- A torch-cleaning unit stands on a square post on a robot's travelling deck. This part joins post and deck.
- Datum: the post's axis.
- Post: box section, 76 mm square, 590 mm high, standing centrally on the part.
- Deck: four M10 threads on a 120 mm square round the axis, sides parallel to the post. Heads are 16 mm across and are tightened from above.
- Load: the unit weighs 9.5 kg, with its centre 800 mm above the deck. The deck accelerates at up to 6 m/s².
- Place: beside the welding, so spatter and dust fall on it.
- One a station, 60 a year.

The unit's tipping moment is 9.5 × 6 × 0.8 = 46 N m. Two screws, 120 mm from the other pair, hold that with about 46 / 0.12 / 2 = 190 N each. The sizes therefore follow from access and welding.

I choose a square of S235 plate, 160 mm wide and 9.53 mm thick, laser cut and welded under the post. It extends 42 mm past the post on every side. That leaves about 25 mm between the post's corners and the screw heads for weld and key, and 12 mm from the heads to the edge.

The four holes are 12 mm for M10. The extra clearance lets the post be set square to the deck's edge before tightening.

The corners have a 10 mm radius, so nobody catches a leg or a hose on them. The plate is symmetric and can't be welded on the wrong way round.

The part in FreeCAD (millimetres):

```python
"""Cleaner foot."""

import FreeCAD as App
import Part
from FreeCAD import Vector


def grid(xs, ys):
    return [Vector(x, y, 0) for x in xs for y in ys]


P10 = 9.53


def span(size, middle=0):
    return middle - size / 2, middle + size / 2


def rod(place, d, start, end):
    return Part.makeCylinder(d / 2, end - start, place + Vector(0, 0, start))


def oblong(xs, ys, start, end, radius):
    """A block with its upright edges rounded."""
    block = Part.makeBox(xs[1] - xs[0], ys[1] - ys[0], end - start, Vector(xs[0], ys[0], start))
    upright = [e for e in block.Edges if abs(e.BoundBox.ZLength - (end - start)) < 1e-3]
    return block.makeFillet(radius, upright)


CLEANER_FOOT_HOLES = grid(span(120), span(120))

foot = oblong(span(160), span(160), 0, P10, 10)
foot = foot.cut([rod(at, 12, 0, P10) for at in CLEANER_FOOT_HOLES])

result = foot
Part.show(result)
```
